The dirty-water tank of a cleaning robot sits above its battery, and this shelf lies between them. It also keeps drips off the battery.

Datum: robot's middle, y to the rear, z from the floor. Two steel walls face each other at y = -103 and 95. Four lugs on them, tops at z = 292, have M5 threads at (±224, -90) and (±224, 82); weld errors of 1.5 mm are normal. Below, the battery lies at x ±145 and its strap reaches z = 290. Near the rear wall a fuse block reaches 273, and a pump, x -210 to -172 and y 52 to 90, reaches 277.

The tank's floor is at z = 294, x ±227, y -92 to 93. Its upright corners are rounded to 35 mm and its lower edges to 12 mm, which leaves room for the screw heads on the lugs. A sump, x -198 to -150 and y -72 to -24, hangs down to 256, with a drain pipe sticking out of it toward -x. The tank lifts straight up. Full, it weighs 130 N, and the gasket of the shut lid presses it down with another 25 N.

For a battery change the shelf must slide out sideways, over the lugs and under a rail at z = 342. Just outside the lugs, a screw head at each end of the rear wall stands out 5 mm and reaches down to about z = 312. One per robot, 300 a year.

Strap and shelf are only 2 mm apart, so stiffness decides. A flat 2 mm aluminium sheet over the 448 mm between the lugs would sag about 20 mm under 155 N. A flange along each wall, one turned up and one down, brings that to about 1.1 mm (I = 2 × 20³/12 + 2 × 18³/12 = 2,300 mm⁴); the sheet between them adds about 0.7 mm. That makes 1.8 mm, which clears the strap by 0.2 mm if the lugs are at their height. Lugs welded 1.5 mm low leave only 0.5 mm, and the loaded shelf would rest on the strap. So low lugs must be packed up to z = 292 with shims glued on, and their screws must be longer by as much. Aluminium 5052 bends well and stands drips.

From the lower flange at z = 276 to the upper edges at 312 the shelf is 36 mm high. The lugs and the rail leave 50 mm, so it lifts over the lugs and slides out. At the rear wall the lugs and the screw heads leave only 20 mm for an edge 18 mm high, so it is lifted 17 mm and no more.

It has 2 mm of play to each wall and 8 mm holes for its M5 screws, with thick washers, to take up the weld errors. Two turned-up stops keep the tank from moving sideways. The sump's notch has 3 mm of play at front and rear, and is open at the side, so that the drain pipe comes up with the tank.

The pump's top is 1 mm higher than the rear flange's foot and only 1 mm in front of the flange, while the holes let the shelf sit 1.5 mm further forward, so a flange of full height all along could land on the pump. From its end at x = -209 to x = -165 the flange therefore stops at z = 280, 3 mm above the pump. So near the lug, that adds only about 0.02 mm of sag. The notch's inner edge is at x = -147, which gives the sump 3 mm and covers the battery by 2 mm, more than the 1.5 mm that the holes let the shelf move. An edge at x = -141 would leave 4 mm of the battery open to drips.

The part in CadQuery (millimetres):

```python
"""Tank shelf. It roofs the battery and the fuses, and lies on four lugs; with its screws out, it slides out under a door rail. The tank stands between its stops, with the sump in its notch."""

import math

import cadquery as cq

X, Y, Z = cq.Vector(1, 0, 0), cq.Vector(0, 1, 0), cq.Vector(0, 0, 1)
SIDES = (1, -1)  # left, right
FRONT_WALL, REAR_WALL = (-107, -103), (95, 99)  # the bulkheads, from y to y
SHELL_SCREW = 17
SHELF_Z, SHELF_T, SHELF_PLAY, SHELF_LUG_X, SHELF_HOLE = 294, 2, 2, 224, 8  # the play to each bulkhead and the wide holes take up the weldment's errors
DIRTY_TANK = ((-227, 227), (-92, 93), (SHELF_Z, 489))  # from x to x, y to y and z to z
SUMP = ((-198, -150), (-72, -24), (256, SHELF_Z + 10))
SUMP_PLAY = 3
PUMP_RELIEF = (-165, 280)  # x, z: from here to its right end the rear flange is shorter, to clear the pump


def both(half):
    """A symmetric outline from its half at +x."""
    return [*half, *[(-x, y) for x, y in reversed(half)]]


def folded_leg(edge, outward, toward, width, length, t):
    """A bend of inner radius t from the middle of an edge on the sheet's inner face, with a straight leg after it."""
    c = math.sqrt(0.5)
    return (
        cq.Workplane(cq.Plane(origin=edge, xDir=outward, normal=outward.cross(toward)))
        .moveTo(0, 0)
        .threePointArc((t * c, t - t * c), (t, t))
        .lineTo(t, t + length)
        .lineTo(2 * t, t + length)
        .lineTo(2 * t, t)
        .threePointArc((2 * t * c, t - 2 * t * c), (0, -t))
        .close()
        .extrude(width / 2, both=True)
    )


def shelf_screws():
    return [(s * SHELF_LUG_X, y) for y in (FRONT_WALL[0] + SHELL_SCREW, REAR_WALL[1] - SHELL_SCREW) for s in SIDES]


t, y0, y1 = SHELF_T, FRONT_WALL[1] + SHELF_PLAY, REAR_WALL[0] - SHELF_PLAY
side, ear, flange = DIRTY_TANK[0][1], SHELF_LUG_X + 12, SHELF_LUG_X - 15
half = [(flange + 3, y0 + 2 * t), (flange + 3, y0), (ear, y0), (ear, y0 + 22), (side, y0 + 31), (side, y1 - 31), (ear, y1 - 22), (ear, y1), (flange + 3, y1), (flange + 3, y1 - 2 * t)]
(_, inner), (front, rear), _ = SUMP

notch = (
    cq.Workplane("XY")
    .box(inner + SUMP_PLAY + ear + 1, rear - front + 2 * SUMP_PLAY, t, centered=False)
    .translate((-ear - 1, front - SUMP_PLAY, SHELF_Z - t))
    .edges("|Z and >X")
    .fillet(10)
)  # its inner edge stays outside the battery

plate = (
    cq.Workplane("XY", origin=(0, 0, SHELF_Z - t))
    .polyline(both(half))
    .close()
    .extrude(t)
    .edges("|Z and (<Y or >Y)")
    .filter(lambda e: abs(e.Center().x) < side)
    .fillet(1)
    .edges("|Z")
    .filter(lambda e: abs(e.Center().x) > SHELF_LUG_X)
    .fillet(3)
)
plate = (
    plate.faces(">Z")
    .workplane(origin=(0, 0, SHELF_Z))
    .pushPoints(shelf_screws())
    .hole(SHELF_HOLE)
    .cut(notch)
)

front_flange = folded_leg(cq.Vector(0, y0 + 2 * t, SHELF_Z), -Y, Z, 2 * flange, 16, t).edges("|Y and >Z").fillet(3)

step, short = PUMP_RELIEF
bottom = SHELF_Z - 2 * t - 14
rear_flange = folded_leg(cq.Vector(0, y1 - 2 * t, SHELF_Z - t), Y, -Z, 2 * flange, 14, t).cut(
    cq.Workplane("XY").box(step + flange, t, short - bottom, centered=False).translate((-flange, y1 - t, bottom))
)
for x, z, radius in ((-flange, short, 3), (step, short, 1), (step, bottom, 2), (flange, bottom, 3)):
    rear_flange = rear_flange.edges("|Y").edges(cq.selectors.NearestToPointSelector((x, y1 - t / 2, z))).fillet(radius)

result = plate.union(front_flange).union(rear_flange)
for s in SIDES:
    stop = folded_leg(cq.Vector(s * side, 22, SHELF_Z), X * s, Z, 60, 16, t).edges("|X and >Z").fillet(3)
    result = result.union(stop)
```
